A carrier takes cars from a parking crane into the bays. This axle has a wheel at each end and is turned by a chain. All positions are from its middle.
- Bearings: 35 mm bore, fixed with grub screws, centred 327 mm either way.
- Wheels: 150 mm across, 35 mm bore, 60 mm wide, centred 390 mm either way, each driven by a key 10 mm wide and 50 mm long.
- A washer and an M10 bolt hold each wheel. The washer seats on the axle's end, level with the wheel's outer face.
- Sprocket: 35 mm bore, its hub centred 128 mm to one side, with a like key. It has 16 teeth of 19.05 mm pitch, and its chain runs level, 140 mm to that side.
- Load: up to 10 kN on a wheel while the carrier crosses a gap; 310 N m of torque at most.
- Water and road salt drip on it.
- 40 a year.

Every hub and bearing on this axle has the same bore, so it can be one plain diameter. That is 50 mm, because an axle for the brief's 35 mm bores would break in time. Ground, hardened shafting is sold at that size, and nothing has to be turned: the bar is sawn to 840 mm, which puts its ends level with the wheels.

The wheel's load acts 63 mm outside the bearing. With both wheels loaded, this bending runs on to the sprocket's keyway, the weakest section: 10,000 x 63 = 630,000 N mm. The chain pulls with 310,000 / 48.8 = 6,350 N and bends the axle at right angles to that: 6,350 x 187 x 467 / 654 = 848,000 N mm. The wheels' thrust along the track can add 310,000 / 75 / 2 x 63 = 130,000 N mm to the chain's part. Together they make 1,163,000 N mm. In a 35 mm axle that is 1,163,000 / 3,570 mm³ = 326 MPa, and the full torque adds 40 MPa of shear there.

This bending reverses at each turn, and shaft steel with a milled keyway stands only about 130 MPa of it for long. A 35 mm axle is too weak by a factor of 2.5. At 50 mm the bending is 1,163,000 / 10,750 mm³ = 108 MPa, and the shear 310,000 / 23,000 mm³ = 13 MPa.

Parts with a 35 mm bore don't go on this axle, so the designers of its neighbours are asked for these changes:
- Bearings: 50 mm bore.
- Wheels: 50 mm bore, with a keyway 14 mm wide and 3.8 mm deep. The hub becomes 80 mm across, and 10 mm shorter toward the bearing, which reaches that much further out.
- Sprocket: the same bore and keyway, in a hub 75 mm across. That leaves 37.5 - 25 - 3.8 = 8.7 mm over the keyway.
- Keys: 14 mm wide, 9 mm high and 50 mm long.
- Wheel washers: 70 mm across, to lap the wider bores.
- Carrier's sides, and the nut plates behind them: openings 60 mm high for the axle, and bolt holes for the larger bearings.
- Lugs of the jack screws that push the bearings along to tighten the chain: further from the axle, to clear the longer bearings.

Three keyways, each 50 mm long, 14 mm wide and 5.5 mm deep, take the wheels and the sprocket. They lie in one line, so the bar is clamped once for milling.

Each end has an M10 thread, 26 mm deep, for the bolt of the wheel's washer. The axle is blackened, which keeps its ground size. Blackening alone rusts under road salt, so the seats are greased before the hubs go on, and the bare lengths are wiped free of grease and painted afterwards. Before a hub or bearing is drawn off, the paint in its way is scraped off.

CAD program (CadQuery, mm):

```python
"""Carrier axle."""

import cadquery as cq

SIDES = (-1, 1)
KEYS = {35: (10, 8, 5, 3.3), 50: (14, 9, 5.5, 3.8), 60: (18, 11, 7, 4.4), 90: (25, 14, 9, 5.4),
        100: (28, 16, 10, 6.4)}  # DIN 6885 by shaft: width, height, depth in the shaft, depth in the hub
CARRIER_WHEEL_W = 60
CARRIER_WHEEL_Y = 390
AXLE_CHAIN = dict(tooth=11.1, long=35)  # ISO 606 12B-1
AXLE_CHAINS_Y = (-140, -200, -140)  # three chains drive all four axles, so that those that bear the carrier on a step or a gap pull it
CARRIER_AXLE_D, WHEEL_KEY = 50, 50  # at 35 thick, the axle would break at the sprocket's keyway
CARRIER_AXLE_END = CARRIER_WHEEL_Y + CARRIER_WHEEL_W / 2


def keyways(shaft, places, length):
    """Cutters for DIN 6885 keyways on the +X side of a shaft."""
    width, _, depth, _ = KEYS[shaft]
    return (
        cq.Workplane("YZ", origin=(shaft / 2 - depth, 0, 0))
        .pushPoints([(0, z) for z in places])
        .slot2D(length, width, 90)
        .extrude(shaft / 2)
    )


CHAIN_KEYS = [y + (AXLE_CHAIN["long"] - AXLE_CHAIN["tooth"]) / 2 for y in AXLE_CHAINS_Y]
AXLE_KEYS = [*(s * CARRIER_WHEEL_Y for s in SIDES), CHAIN_KEYS[0]]
length = 2 * CARRIER_AXLE_END

result = (
    cq.Workplane("XY", origin=(0, 0, -length / 2))
    .circle(CARRIER_AXLE_D / 2)
    .extrude(length)
    .faces("<Z").workplane(centerOption="CenterOfMass").hole(10, 26)
    .faces(">Z").workplane(centerOption="CenterOfMass").hole(10, 26)
    .cut(keyways(CARRIER_AXLE_D, AXLE_KEYS, WHEEL_KEY))
)
```
